Two parallel beams make up the sides of the gripper's frame, and nearly everything on it hangs from them. Design one; we build 600 a year.

Positions along it, from its middle:
- on top, a plate on M8 screws at −100, 0 and 100;
- below, two bearing blocks, 64 mm long, at ±180, each on two M8 screws 44 apart;
- on the inner side, cross members 45 wide and 90 high at −46.5 and 110;
- on the outer side, 22.5 mm below mid-height, a cylinder post with a 72 mm foot at 175 and a second screw at 203; on the other beam these are at −175 and −203.

The blocks must be adjustable when the jaws are lined up. A cylinder pushes a block along the beam with about 4 kN. The frame's weight comes off the payload, and line builders like to add their own fittings.

Fittings on four sides, some of them adjustable, call for slots and not drilled holes. The beam is a slotted extrusion of 45 × 90 mm in 6063-T6, stood on edge. Each tall side has two slots, 22.5 mm above and below the middle, so the lower outer one meets the cylinder post. Top and bottom have one each, for the plate and the blocks. M8 slot nuts slide in from the ends.

The blocks reach 212 mm from the middle and the post's foot 211. At 430 mm long the beam ends at 215, so both lie within its length and nothing sticks out further than it must.

It is only sawn square; there is no drilling. The price of the slots is that the 4 kN along the beam is held by friction under two screws, so their tightening has to be tested. Hollow chambers keep the weight down.

CAD program (CadQuery, mm):

```python
"""Beam. Its length runs along z, with the middle at z = 0, and y points up."""

import cadquery as cq

BEAM_W = 45
BEAM_H = 90
BEAM_L = 430
BEAM_SLOT = [(5, 0), (5, 4.5), (10, 4.5), (10, 8), (5, 13.5)]  # half width and depth: slot 10 of the 45 series

# One slot, with its mouth at the origin and open toward +y
slot = (
    cq.Workplane("XY")
    .polyline([(half, -depth) for half, depth in BEAM_SLOT] + [(-half, -depth) for half, depth in BEAM_SLOT[::-1]])
    .close()
    .extrude(BEAM_L / 2, both=True)
)

# Octagonal port, flats facing the sides
port = (
    cq.Workplane("XY")
    .polygon(8, 2 * 5)
    .extrude(BEAM_L / 2, both=True)
    .rotate((0, 0, 0), (0, 0, 1), 22.5)
)

# Large void in the middle
void = (
    cq.Workplane("XY")
    .polyline([
        (19.5, -9), (19.5, 9), (12, 9), (6, 14), (-6, 14), (-12, 9),
        (-19.5, 9), (-19.5, -9), (-12, -9), (-6, -14), (6, -14), (12, -9),
    ])
    .close()
    .extrude(BEAM_L / 2, both=True)
)

bar = cq.Workplane("XY").box(BEAM_W, BEAM_H, BEAM_L).edges("|Z").chamfer(1).cut(void)

for y in (-BEAM_W / 2, BEAM_W / 2):
    bar = bar.cut(port.translate((0, y, 0)))

# Two slots in each wide side, one in each narrow side
for x, y, angle in [
    (BEAM_W / 2, -BEAM_W / 2, -90),
    (BEAM_W / 2, BEAM_W / 2, -90),
    (0, BEAM_H / 2, 0),
    (-BEAM_W / 2, BEAM_W / 2, 90),
    (-BEAM_W / 2, -BEAM_W / 2, 90),
    (0, -BEAM_H / 2, 180),
]:
    bar = bar.cut(slot.rotate((0, 0, 0), (0, 0, 1), angle).translate((x, y, 0)))

result = bar
```
